The front wall of a forklift's body stands between the battery bay and the mast, and keeps the mast from tipping forward. Heights are from the floor, depths forward from the wall's rear face.

- It stands on the base plate's top at 140 mm and ends at 1,050 mm, where a dash plate is welded on.
- The side walls' inner faces are 537 mm left and right of centre.
- A shelf meets the rear face at 840 to 850 mm.
- The mast bolts to a face at depth 135 mm. A beam from 890 to 1,050 mm high fills the space between wall and mast, and is made to suit the wall.
- The wall may be up to 80 mm deep.
- The mast pulls forward with up to about 47 kN at 965 mm. It reaches 10 m up, so stiffness matters.
- Weight here helps to balance the load: 300 kg or more is wanted.
- 150 a year.

The pull acts 825 mm above the base plate, so the wall's foot sees 47 × 0.825 = 38.8 kN m if I ignore any help from the side walls. A plain plate 1,074 mm wide and 50 mm thick carries that at 87 MPa. At 30 mm the stress would be about 241 MPa, which S355 still bears, but the plate would bend 4.6 times as far, and the mast's head multiplies that movement.

The thick plate also does the second job. At 1,074 × 910 × 50 mm it weighs about 384 kg, so no separate weight is needed here. A ribbed thin wall could be as stiff, but it would lack the mass and add welding.

It is one rectangle cut from plate, with no holes. The beam, the shelf and the side walls are all welded to it, and the mast's threads lie in the beam.

CAD program (CadQuery, mm):

```python
"""Front wall."""

import cadquery as cq

BODY_X = 545
WALL = 8
INSIDE_X = BODY_X - WALL
BASE_Z, BASE_T = 50, 90
BASE_TOP = BASE_Z + BASE_T
FRONT_T = 50
FRONT_TOP = 1050

result = cq.Workplane("XY", origin=(0, 0, BASE_TOP)).box(
    2 * INSIDE_X, FRONT_T, FRONT_TOP - BASE_TOP, centered=(True, False, False)
)
```
